The chain that drives the wrapper's sealing jaws crosses an open gap between the machine's column and the jaws' hood. We need a fixed cover over it there.

Measure x from the column's side, y from the machine's centre line toward the rear, z from the base's top.

- The column's side is 2 mm painted steel, flat from y = 177. The chain leaves it through a window at y = 200 to 232, z = 45 to 195.
- The hood's side starts at x = 16. It is cut away for the chain from its front edge back to y = 232, up to z = 188. Inside the hood, a fixed post from x = 18 shuts this opening as far as y = 170. Outside, a guard plate at x = 12 to 16 ends at y = 163.
- Over all jaw settings the chain stays within y = 207 to 224 and z = 60 to 175.
- The base's top is closed under the gap.

For service the hood is pulled straight off to the rear, and the cover stays on the column. It carries no load. The room is dry, with sugar dust, and the chain is oiled. We build 300 a year.

The cover has to bridge 16 mm, hide a moving chain and let the hood slide past. A strip of 2 mm DC01, 15 mm wide, does this with two bends, and a flat strip welded to it closes a slot at the front. The bent strip forms an upside-down U that stands on the base, which closes it from below, so it needs no floor.

The 15 mm width leaves 1 mm to the hood's side, so the hood comes off without rubbing. Steel of the column's own thickness can be welded to it and painted with it, which leaves no screws in a narrow gap.

Inside, the U is 112 mm wide and 199 mm high. Its front leg stands 15 mm before the window and its roof 4 mm above, so the window's edges stay inside. The chain then has 22 mm to the front leg and at least 24 mm to the roof. The rear leg stands 65 mm behind the window. At 300 a year, bending needs no special tool.

The U alone does not shut off the chain at the front. The front leg's outside is at y = 183, and the hood's opening is free from y = 170. Through this 13 mm slot a finger could reach the running chain, which is only 24 mm behind the leg's outside. So a 2 mm strip, 18 mm wide and 195 mm high, is welded upright to the front leg at x = 13 to 15 and y = 165 to 183. The strip overlaps the post by 5 mm and stands 3 mm before it, which is too narrow for a finger. It leaves the same 1 mm to the hood's side, and its weld lies on the column's side, so that no bead stands in this gap.

The model, in build123d:

```python
"""Chain duct.

The column's side is at x = 690 and the base's top at z = 660; y = 0 is the machine's centre line.
"""

import math
from build123d import *

BASE_TOP = 660
COLUMN_RIGHT = 690
HEAD_X = 818
HEAD_HALF_LENGTH = 112
HEAD_LEFT = HEAD_X - HEAD_HALF_LENGTH
JAW_Z = 780
RIGHT = (1, 0, 0)
REAR = (0, 1, 0)
UP = (0, 0, 1)
ALONG = {"X": RIGHT, "Y": REAR, "Z": UP}


def across(axis, at):
    return {"X": Plane.YZ.offset(at), "Y": Plane.XZ.offset(-at), "Z": Plane.XY.offset(at)}[axis]


def outline(corners):
    """A sketch through corners (u, v) or (u, v, radius)."""
    spots, stops = [Vector(c[0], c[1]) for c in corners], []
    for k, (here, corner) in enumerate(zip(spots, corners)):
        radius = corner[2] if len(corner) > 2 else 0
        back, on_ = (spots[k - 1] - here).normalized(), (spots[(k + 1) % len(spots)] - here).normalized()
        half = math.radians(back.get_angle(on_)) / 2
        stops.append((here + back * radius / math.tan(half), here + (back + on_).normalized() * (radius / math.sin(half) - radius), here + on_ * radius / math.tan(half)) if radius else (here,))
    with BuildSketch(mode=Mode.PRIVATE) as sketch:
        with BuildLine():
            for before, stop in zip(stops[-1:] + stops, stops):
                if (stop[0] - before[-1]).length > 1e-6:
                    Line(before[-1], stop[0])
                if len(stop) > 1:
                    ThreePointArc(*stop)
        make_face()
    return sketch.sketch


def prism(axis, start, end, corners, mode=Mode.ADD):
    """Extrudes an outline, or a sketch, along an axis."""
    start, end = sorted((start, end))
    extrude(across(axis, start) * (outline(corners) if isinstance(corners, list) else corners), end - start, ALONG[axis], mode=mode)


def sheet_section(thickness, line, radius=None):
    """The corners of bent sheet. line is one face, and the metal lies to its left; a third number is a bend's own inside radius."""
    spots = [Vector(c[0], c[1]) for c in line]
    lefts = [(b - a).normalized().rotate(Axis.Z, 90) for a, b in zip(spots, spots[1:])]
    face, other = [], []
    for corner, here, before, after in zip(line, spots, lefts[:1] + lefts, lefts + lefts[-1:]):
        inside, turn = corner[2] if len(corner) > 2 else radius or thickness, before.cross(after).Z
        there = here + (before + after) * thickness / (1 + before.dot(after))
        radii = (0, 0) if abs(turn) < 1e-9 else (inside + thickness, inside) if turn > 0 else (inside, inside + thickness)
        face.append((here.X, here.Y, radii[0]))
        other.append((there.X, there.Y, radii[1]))
    return face + other[::-1]


def folded(axis, start, end, thickness, line, radius=None):
    """Sheet with its bends along an axis."""
    prism(axis, start, end, sheet_section(thickness, line, radius))


SKIN = 2
JAW_CHAIN_WINDOW = (200, 232, JAW_Z - 75, JAW_Z + 75)
DUCT_Y, DUCT_TOP = (JAW_CHAIN_WINDOW[0] - 15, JAW_CHAIN_WINDOW[1] + 65), JAW_CHAIN_WINDOW[3] + 4
STRIP_WIDTH, STRIP_HEIGHT = 18, 195  # it shuts the slot between the front leg and the post in the hood

with BuildPart() as duct:
    folded("X", COLUMN_RIGHT, HEAD_LEFT - 1, SKIN, [(DUCT_Y[0], BASE_TOP), (DUCT_Y[0], DUCT_TOP), (DUCT_Y[1], DUCT_TOP), (DUCT_Y[1], BASE_TOP)])
    end, leg = HEAD_LEFT - 1, DUCT_Y[0] - SKIN  # the cover's edge at the hood, and the front leg's outside
    prism("Z", BASE_TOP, BASE_TOP + STRIP_HEIGHT, [(end - SKIN, leg - STRIP_WIDTH), (end, leg - STRIP_WIDTH), (end, leg), (end - SKIN, leg)])

result = duct.part
```
